The palm frame is the backbone of a two-finger robot gripper. Datum: the arm's flange, y = 0 on the tool axis; x runs across the fingers, z through the palm.

- Foot at y = 12.54, with M3 screws at x = ±20, z = ±4.5.
- Finger pivots at (±19, 104) on 3.99 mm pins, each loaded with up to 166 N. Cranks swing outside z = ±12.05.
- Closed fingers come within 11 mm of the axis at y = 134, where a palm plate closes the end on two M2 screws at z = ±5.
- Actuator housings bear on the sides at x = ±27, each with two M2.5 screws at y = 24, z = ±6.
- Circuit board 32 × 72 mm, centred at y = 54, M2.5 screws at y = 22 and 86. Its sockets for the finger and supply leads face the palm's middle.
- Three leads enter from each side, one at y = 47 and two at y = 68, with plugs that need 8 mm.
- Covers on both faces: M2 screws at (±22, 36) and (±22, 78).
- 200 a year.

Pivots, board and housings all need accurate places on one body, so I mill it from 6061-T6, then tumble and anodise it. At 200 a year that needs no special tooling.

The body is 23.8 mm thick, which leaves the cranks 0.15 mm on each face. Pockets 5.9 mm deep on both faces leave a 12 mm web between 10 mm side ribs. The pockets are 34 mm wide, so the board lies in one with 1 mm to spare each side. A 25 × 54 mm window in the web makes room for those sockets.

The ribs carry the foot, side and cover screws. Four 8 mm ways cross them into the window, so leads go in with their plugs on. Round the pivots the metal keeps its full thickness, and 166 N on a 4 mm pin over 23.8 mm is under 2 MPa. Past the pivots the frame narrows to a nose 14 mm wide, which the closing links clear by about 4 mm.

The part in build123d (millimetres):

```python
"""Palm frame."""

import math
from types import SimpleNamespace as Sizes
from build123d import *

PITCH = {2: 0.4, 2.5: 0.45, 3: 0.5, 4: 0.7, 5: 0.8, 8: 1, 12: 1, 16: 1}
TAP_DRILL = {2: 1.6, 2.5: 2.05, 3: 2.5, 4: 3.3, 5: 4.2, 8: 7, 12: 11, 16: 15}
PUSH = 0.02
SHEET = 3.04
ADAPTER = 7
CUP_FLOOR = 2.5
PALM_TOP = SHEET + ADAPTER + CUP_FLOOR
PALM_HALF, PALM_SIDE, PALM_WEB, PALM_POCKET, PALM_END = 11.9, 27, 6, 17, 134
NOSE_HALF, PALM_PLATE = 7, 1.9
PALM_SCREW, PALM_SCREWS = (3, 8), [(x, z) for x in (-20, 20) for z in (-4.5, 4.5)]
COVER_THREAD = 4.5
COVER_SCREWS = [(x, y) for x in (-22, 22) for y in (36, 78)]
LEAD_WAYS = (47, 68)
LEAD_WAY = 8  # passes a lead's JST GH plug of four ways
GRIPPER_BOARD_AT = 54
GRIPPER_BOARD_HOLES = (-32, 32)
SIDE_SCREW_AT = 24
ROOT = (19, 104)
PIN = 3.99


def bevelled(points):
    """A closed outline; a third number on a point chamfers that corner."""
    out = []
    for before, here, after in zip([points[-1], *points], points, [*points[1:], points[0]]):
        for other in (before, after) if len(here) > 2 else (here,):
            share = here[2] / math.dist(here[:2], other[:2]) if len(here) > 2 else 0
            out.append((here[0] + (other[0] - here[0]) * share, here[1] + (other[1] - here[1]) * share))
    return out


def half_section(points, plane=Plane.XZ):
    """The sketch of a turned shape from its (radius, z) corners."""
    return plane * Face(Wire.make_polygon(bevelled(points)))


def rounded(points, plane=Plane.XY):
    """A sketch from (x, y) corners; a third number rounds that corner."""
    with BuildSketch() as sketch:
        Polygon(*[p[:2] for p in points], align=None)
        for x, y, radius in (p for p in points if len(p) > 2):
            fillet(sketch.vertices().sort_by_distance((x, y, 0))[0], radius)
    face = sketch.sketch.face()
    return plane * (face if face.normal_at().Z > 0 else -face)


def mouth(at, out):
    """Where a hole starts or a screw bears; its z points out of the work."""
    return Plane(origin=at, z_dir=out).location


def holes(places, d, depth, tap=False, through=True, sink=0, bore=None, ream=False):
    """One pattern of holes. tap: d is the thread; sink: a countersink's diameter; bore: a counterbore's diameter and depth."""
    return Sizes(places=list(places), d=d, depth=depth, tap=tap, through=through, sink=sink, bore=bore, ream=ream)


def tapped(places, thread, engaged):
    """Blind threads for screws that go in so far."""
    return holes(places, thread, round(engaged + 1.6 * PITCH[thread], 1), tap=True, through=False)


def drilled_depth(pattern):
    """A blind thread's drill goes on past the tap."""
    return round(pattern.depth + 1.7 * PITCH[pattern.d], 1) if pattern.tap and not pattern.through else pattern.depth


def drill(*patterns):
    """Cuts patterns of holes in the part being built."""
    for p in patterns:
        side = [(0, 0.6), (p.d / 2, 0.6), (p.d / 2, -p.depth), (0, -p.depth)]
        if p.sink:
            side[:2] = [(0, 1.5), (p.sink / 2 + 1.5, 1.5), (p.d / 2, (p.d - p.sink) / 2)]
        if p.bore:
            side[1:2] = [(p.bore[0] / 2, 0.6), (p.bore[0] / 2, -p.bore[1]), (p.d / 2, -p.bore[1])]
        if p.tap and not p.through:
            side[-1:] = [(TAP_DRILL[p.d] / 2, -p.depth), (TAP_DRILL[p.d] / 2, -drilled_depth(p)), (0, -drilled_depth(p) - 0.3 * TAP_DRILL[p.d])]
        with Locations(*p.places):
            add(Solid.revolve(half_section(side), 360, Axis.Z), mode=Mode.SUBTRACT)


def pivots(points, half, d):
    return holes([Pos(x, y, half) for x, y in points], d, 2 * half, ream=True)


def palm_outline():
    side = [(PALM_SIDE, PALM_TOP), (PALM_SIDE, 86, 10), (ROOT[0] + 6, ROOT[1] + 6.5, 6), (NOSE_HALF, ROOT[1] + 6.5, 4), (NOSE_HALF, PALM_END)]
    return rounded([*side, *[(-x, *rest) for x, *rest in side[::-1]]])


def palm_pocket():
    side = [(NOSE_HALF, 112, 4), (NOSE_HALF, PALM_END + 8), (14.4, PALM_END + 8), (14.4, 98, 6), (PALM_POCKET, 92, 6), (PALM_POCKET, 0)]
    return rounded([*side, *[(-x, *rest) for x, *rest in side[::-1]]])


def palm_plate_screws(y):
    return [mouth((0, y, z), (0, 1, 0)) for z in (-5, 5)]


def side_screws(x):
    return [mouth((x, SIDE_SCREW_AT, z), (math.copysign(1, x), 0, 0)) for z in (-6, 6)]


def palm_holes():
    faces = [mouth((x, y, side * PALM_HALF), (0, 0, side)) for side in (-1, 1) for x, y in COVER_SCREWS]
    return [pivots([ROOT, (-ROOT[0], ROOT[1])], PALM_HALF, PIN + PUSH), tapped(faces, 2, COVER_THREAD),
            holes([mouth((0, GRIPPER_BOARD_AT + y, -PALM_WEB), (0, 0, -1)) for y in GRIPPER_BOARD_HOLES], 2.5, 2 * PALM_WEB, tap=True),
            tapped([mouth((x, PALM_TOP, z), (0, -1, 0)) for x, z in PALM_SCREWS], PALM_SCREW[0], PALM_SCREW[1] - CUP_FLOOR), tapped(side_screws(PALM_SIDE) + side_screws(-PALM_SIDE), 2.5, 5.6),
            tapped(palm_plate_screws(PALM_END), 2, 6 - PALM_PLATE),
            holes([mouth((side * PALM_SIDE, y, 0), (side, 0, 0)) for side in (-1, 1) for y in LEAD_WAYS], LEAD_WAY, PALM_SIDE - 11)]


with BuildPart() as frame:
    extrude(palm_outline(), PALM_HALF, both=True)
    for side in (-1, 1):
        extrude(Pos(0, 0, side * PALM_WEB) * palm_pocket(), PALM_HALF, dir=(0, 0, side), mode=Mode.SUBTRACT)
    with BuildSketch():  # window for the board's sockets
        with Locations((0, GRIPPER_BOARD_AT)):
            RectangleRounded(25, 54, 4)
    extrude(amount=PALM_WEB, both=True, mode=Mode.SUBTRACT)
    drill(*palm_holes())

result = frame.part
```
